Children open this door under a toy quadcopter, without tools, to take out the cell for charging. Use the belly's underside as z = 0, up positive, x toward the nose from the body's centre. The opening runs from x = -27.5 to 24.3 and y = ±17.5. Ahead of it, pockets 4.5 mm wide inside each side wall end at x = 29.7, and the walls have pivot slots, 2.1 mm wide from z = 0.9 up, for an axis at x = 26.8, z = 2. The door should swing 110°.

In the rear wall, a 7 mm wide window starts at z = 0.9. Between y = ±4.5, x = -27 and -20, there is free height to z = 14. The cell's underside is at z = 4.1 and needs 1 mm free below it for swelling; a 4 mm foam pad on the door, squeezed to 3 mm, presses on it with about 1.5 N. The ground is 18 mm below the belly. We need 100,000 yearly, and a door forced too far should come off unbroken.

Hinge, spring and latch can all be moulded into one ABS piece, so the door needs no pin, screw or metal spring.

The plate is 1.1 mm thick, which puts the squeezed pad exactly under the cell. Edge ribs stiffen it and stop at z = 3.1, 1 mm below the cell.

Two fingers, 17 mm long and 2.6 mm wide, carry 2 mm pivot stubs. They spring in by 1.1 mm to enter the slots, a strain of 3 x 1.1 x 2.6/(2 x 17²) = 1.5%. The stubs' ends slope, so a forced door pushes them back out.

The latch is a hairpin, 1.6 mm thick, folded up into the free height; that gives a long spring in a short space. Its barb reaches 1 mm past the wall's inner face and is all ramp, so the door is either caught or plainly open. I estimate 5 to 7 N to free it, to be tested. The tab stands 4 mm below the belly, with lips for a fingertip, and stops against the plate before the spring is overstrained.

CAD program (CadQuery, mm):

```python
"""Battery door. Built as it lies shut in the belly, with z = 0 on the ground, 18 mm below the belly's underside."""

import math
import cadquery as cq

DRAFT = 1
SHUT_DRAFT = 3  # where steel shuts on steel
BELLY_FLOOR = 18
BAY_REAR = -27.5
BAY_Y = 17.5
BAY_ROOF = 31.1
BATTERY_AT = (2.2, -4.4)
BATTERY_STOP = -20.2
DOOR_T, DOOR_GAP = 1.1, 0.4
DOOR_TOP = BELLY_FLOOR + DOOR_T
DOOR_FRONT, DOOR_RIB, DOOR_OPEN = 23.5, (1.2, 3.1), 110
DOOR_VENTS, DOOR_VENT = (-15, -11, -7), (2.4, 18)
HINGE_X, HINGE_Z, STUB_D, STUB_L, HINGE_PLAY = 26.8, 20, 2, 1.5, 0.1
FINGER_L = 17
FINGER_W = 2.6
FINGER_TAPER = 9
FINGER_SLIT = 1.1
LATCH_W, LATCH_T, LATCH_BEND, LATCH_BEND_R, LATCH_TAB = 8, 1.6, (-23.1, 28), 2.25, 14  # 5 N at the tab free the barb, about 7 N with friction
BARB = 1
BARB_W = 5
BARB_H = 4
BARB_RISE = 0.3
TAB_W, TAB_TRAVEL, TAB_LIP = 14, 1.7, 1.2  # the tab's ears stop on the door's edge before the latch is overstrained


def lean(height, angle=DRAFT):
    return height * math.tan(math.radians(angle))


KNUCKLE_R = HINGE_Z - BELLY_FLOOR
POCKET_FRONT = HINGE_X + KNUCKLE_R * math.tan(math.radians(DOOR_OPEN / 2))  # the open door's fingers meet this edge
LATCH_FACE = BAY_REAR + DOOR_GAP
DOOR_Y = BAY_Y - DOOR_GAP


def hairpin(inset, half_width):
    """The latch seen from the side: its outline or, inset by its thickness, the gap between its legs."""
    (x, z), radius = LATCH_BEND, LATCH_BEND_R - inset
    slant = math.atan2(x - LATCH_BEND_R - LATCH_FACE, z - DOOR_TOP)
    rear, front = (x - radius * math.cos(slant), z + radius * math.sin(slant)), (x + radius, z)
    foot, heel = LATCH_FACE + inset, x + radius + lean(z - DOOR_TOP, SHUT_DRAFT)
    return (
        cq.Workplane("XZ")
        .moveTo(*rear)
        .threePointArc((x, z + radius), front)
        .lineTo(heel, DOOR_TOP)
        .lineTo(heel + lean(DOOR_T) * bool(inset), BELLY_FLOOR)
        .lineTo(heel + 0.1 * bool(inset), LATCH_TAB - inset)
        .lineTo(foot - 0.1 * bool(inset), LATCH_TAB - inset)
        .lineTo(foot, DOOR_TOP)
        .close()
        .extrude(half_width, both=True)
    )


def door_rib():
    """It stiffens an edge of the door against the pad, and widens into a finger that ends in a knuckle."""
    root, top = HINGE_X - FINGER_L, BELLY_FLOOR + DOOR_RIB[1]
    knuckle_rear = HINGE_X - math.sqrt(KNUCKLE_R**2 - (top - HINGE_Z) ** 2)
    plan = ((LATCH_FACE, 0), (LATCH_FACE, DOOR_RIB[0]), (root - FINGER_TAPER, DOOR_RIB[0]), (root, FINGER_W), (POCKET_FRONT, FINGER_W), (POCKET_FRONT, 0))
    outline = cq.Workplane("XY").polyline([(x, DOOR_Y - inward) for x, inward in plan]).close().extrude(BAY_ROOF)
    return (
        cq.Workplane("XZ")
        .moveTo(LATCH_FACE, BELLY_FLOOR)
        .lineTo(HINGE_X, BELLY_FLOOR)
        .threePointArc((HINGE_X + KNUCKLE_R, HINGE_Z), (knuckle_rear, top))
        .lineTo(BATTERY_STOP, top)
        .lineTo(LATCH_FACE, DOOR_TOP)
        .close()
        .extrude(BAY_Y, both=True)
        .intersect(outline)
    )


def door_stub():
    """A pivot on one of the door's fingers. Its end slopes, so that the bay's wall presses the finger aside, and a door forced past its stop comes off unharmed."""
    end, z = DOOR_Y + STUB_L, HINGE_Z - STUB_D / 4
    slope = (
        cq.Workplane("YZ", origin=(HINGE_X, 0, 0))
        .polyline([(end + 0.75, z - 1), (end - 0.75 * STUB_D, z + STUB_D), (end + 0.75, z + STUB_D)])
        .close()
        .extrude(STUB_D, both=True)
    )
    return cq.Workplane("XZ", origin=(HINGE_X, DOOR_Y, HINGE_Z)).circle(STUB_D / 2).extrude(-STUB_L).cut(slope)


bend_x, bend_z = LATCH_BEND
latch_height = bend_z + 2 * LATCH_BEND_R - DOOR_TOP
latch_width = LATCH_W - 2 * lean(bend_z - DOOR_TOP)
latch_sides = (
    cq.Workplane("XY", origin=(bend_x, 0, DOOR_TOP))
    .rect(20 + 2 * lean(latch_height), latch_width + 2 * lean(latch_height))
    .extrude(latch_height, taper=DRAFT)
    .union(cq.Workplane("XY", origin=(bend_x, 0, LATCH_TAB)).rect(20, TAB_W).extrude(DOOR_TOP - LATCH_TAB))
)
below_door = (
    cq.Workplane("XY")
    .box(4 * LATCH_BEND_R, 2 * LATCH_W, 8, centered=(False, True, False))
    .translate((LATCH_FACE + LATCH_T + 0.2, 0, BELLY_FLOOR - 8))
)
# The barb is all ramp, so that the door is either caught or visibly open.
barb = (
    cq.Workplane("XZ")
    .polyline([(LATCH_FACE + 0.5, DOOR_TOP), (LATCH_FACE + 1, DOOR_TOP + BARB_H), (BAY_REAR - BARB, DOOR_TOP + BARB_RISE), (BAY_REAR + HINGE_PLAY, DOOR_TOP)])
    .close()
    .extrude(BARB_W / 2, both=True)
)
# A lip on either side of the barb gives the fingertip a hold to pull the door down.
lip = (TAB_W - BARB_W - 1) / 2
lips = (
    cq.Workplane("XY", origin=(LATCH_FACE - TAB_LIP / 2, 0, LATCH_TAB))
    .pushPoints([(0, side * (TAB_W - lip) / 2) for side in (1, -1)])
    .rect(TAB_LIP, lip)
    .extrude(TAB_LIP)
)
latch = (
    hairpin(0, LATCH_W)
    .cut(hairpin(LATCH_T, LATCH_W + 1))
    .cut(below_door)
    .intersect(latch_sides)
    .union(barb)
    .union(lips)
)

hinge_side = door_rib().union(door_stub())
door = (
    cq.Workplane("XY", origin=(0, 0, BELLY_FLOOR))
    .moveTo(LATCH_FACE, 0)
    .rect(DOOR_FRONT - LATCH_FACE, 2 * DOOR_Y, centered=(False, True))
    .extrude(DOOR_T)
    .moveTo(LATCH_FACE + LATCH_T + TAB_TRAVEL - 5, 0)
    .rect(10, TAB_W + 2.4)
    .cutBlind(DOOR_T)
    .pushPoints([(HINGE_X, side * (DOOR_Y - FINGER_W - FINGER_SLIT / 2)) for side in (1, -1)])
    .slot2D(2 * FINGER_L, FINGER_SLIT)
    .cutBlind(DOOR_T)
    .pushPoints([(x, BATTERY_AT[1]) for x in DOOR_VENTS])
    .slot2D(DOOR_VENT[1], DOOR_VENT[0], 90)
    .cutBlind(DOOR_T)
    .union(latch)
    .cut(hairpin(LATCH_T, LATCH_W / 2 + 0.5))
    .union(hinge_side)
    .union(hinge_side.mirror("XZ"))
)

result = door
```
